Design the ring that receives a part's hook on an overhead conveyor. A robot brings the hook in across the track, about 65 mm above where it will rest, then lowers it and leaves. The hook is 6 to 8 mm wire and carries 10 kg. The conveyor doesn't always stop at the same spot, so the hook must find the middle of the ring by itself. Above, the ring joins a 6 mm plate that stands along the track; the plate's lower edge is level and flat for 54 mm, centred on the ring. Parts swing a little on the way, indoors. The yearly need is 120.

A triangle with its point down centres the hook: wherever the wire lands, the sloping sides lead it to the lowest corner. I bend it from one length of 12 mm S235 round bar, with three equal straights of 126 mm and corners of 18 mm centreline radius. The opening is about 150 mm wide at the top and 133 mm high, so the hook can enter 65 mm above its rest with room to spare. The bar's ends meet in the middle of the top side with a 14 mm gap. The plate's 54 mm edge covers that gap, so the plate closes the ring and the ends need no joint of their own. Each upper corner takes half of 98 N at most 54 mm from the plate's edge: 49 x 54 / 170 mm³ = 16 MPa. The bar is therefore far stronger than the load needs.

The part in CadQuery (millimetres):

```python
"""Hanger triangle."""

import math

import cadquery as cq

TRIANGLE_D, TRIANGLE_R, TRIANGLE_RUN, TRIANGLE_GAP = 12, 18, 126, 14


def corner_point(center, angle):
    a = math.radians(angle)
    return (center[0] + TRIANGLE_R * math.cos(a), center[1] + TRIANGLE_R * math.sin(a))


# bend centres, clockwise from the top right, with the direction each corner points
corners = [
    ((TRIANGLE_RUN / 2, -TRIANGLE_R), 30),
    ((0, -TRIANGLE_R - TRIANGLE_RUN * math.sqrt(3) / 2), -90),
    ((-TRIANGLE_RUN / 2, -TRIANGLE_R), 150),
]

path = cq.Workplane("XY").moveTo(TRIANGLE_GAP / 2, 0)
for center, angle in corners:
    path = path.lineTo(*corner_point(center, angle + 60)).threePointArc(
        corner_point(center, angle), corner_point(center, angle - 60)
    )
path = path.lineTo(-TRIANGLE_GAP / 2, 0).wire()

triangle = (
    cq.Workplane("YZ", origin=(TRIANGLE_GAP / 2, 0, 0))
    .circle(TRIANGLE_D / 2)
    .sweep(path)
)

result = triangle
```
